On the front of a site machine, marking spray cans stand in a row in an aluminium channel, and something must keep them apart while the machine drives over ramps. The cans are 65 mm in diameter, 450 g each and 71 mm from centre to centre; measured from the channel's middle and underside, its floor's top is at 1.5 mm, its inner faces are 33.5 mm to front and rear, the inside corners have a 1.5 mm radius, the front lip is 22 mm high and the rear wall 130 mm. People lift cans out from the front by hand, and 25 of these pieces are needed a year.

Only 6 mm is free between two cans, so the piece has to be thin: 1.5 mm leaves 2.25 mm on each side. A leaning can pushes with about a newton on a ramp, and this sheet takes that easily. I use 5052 aluminium, which welds to the channel.

It is a flat laser-cut blank, 66.4 mm wide, which leaves 0.3 mm at each side of the 67 mm channel. With only 0.1 mm at each side it would be too tight: a folded channel's width commonly varies by ±0.3 mm, and in one of 66.7 mm a 66.8 mm piece jams. At 66.4 mm it drops into the narrowest channel with 0.3 mm to spare in all, and into the widest with 0.9 mm, which a weld still bridges. The channel locates it from front to rear only. Along the row, a 69.5 mm spacer block between two pieces sets the 71 mm pitch and keeps them upright for welding. Its lower corners have a 3 mm radius, which clears the channel's bends.

The top edge slopes from the rear wall's height down to the front lip's. The cans are held high at the back, and a hand still gets round them from the front. The two upper corners along the slope are rounded by 6 mm, and tumbling breaks the cut edges.

CAD program (OpenSCAD, mm):

```openscad
// Can divider.

$fn = 96;

CAN_D = 65;
RACK_T = 1.5;
RACK_H = [22, 130];

half = CAN_D / 2 + 0.7;  // 0.3 mm short of the channel's inner face, whose width varies by 0.3 mm either way

function unit(v) = v / norm(v);

// Points of the arc of radius r that rounds the convex corner p between its neighbours a and b, counterclockwise.
function arc(a, p, b, r) =
    let (
        u = unit(a - p),
        v = unit(b - p),
        angle = acos(u * v),
        centre = p + unit(u + v) * r / sin(angle / 2),
        from = p + u * r / tan(angle / 2) - centre,
        start = atan2(from[1], from[0]),
        sweep = 180 - angle,
        steps = ceil($fn * sweep / 360)
    )
    [for (i = [0 : steps]) centre + r * [cos(start + sweep * i / steps), sin(start + sweep * i / steps)]];

// A convex outline through corners [u, v, radius], counterclockwise.
module shape(corners) {
    n = len(corners);
    xy = [for (c = corners) [c[0], c[1]]];
    polygon([
        for (i = [0 : n - 1])
            each corners[i][2] > 0
                ? arc(xy[(i + n - 1) % n], xy[i], xy[(i + 1) % n], corners[i][2])
                : [xy[i]]
    ]);
}

rotate([90, 0, 90])
    linear_extrude(RACK_T, center = true)
        shape([
            [-half, RACK_T, 3],
            [half, RACK_T, 3],
            [half, RACK_H[1], 0],
            [15, RACK_H[1], 6],
            [-half, RACK_H[0], 6]
        ]);
```
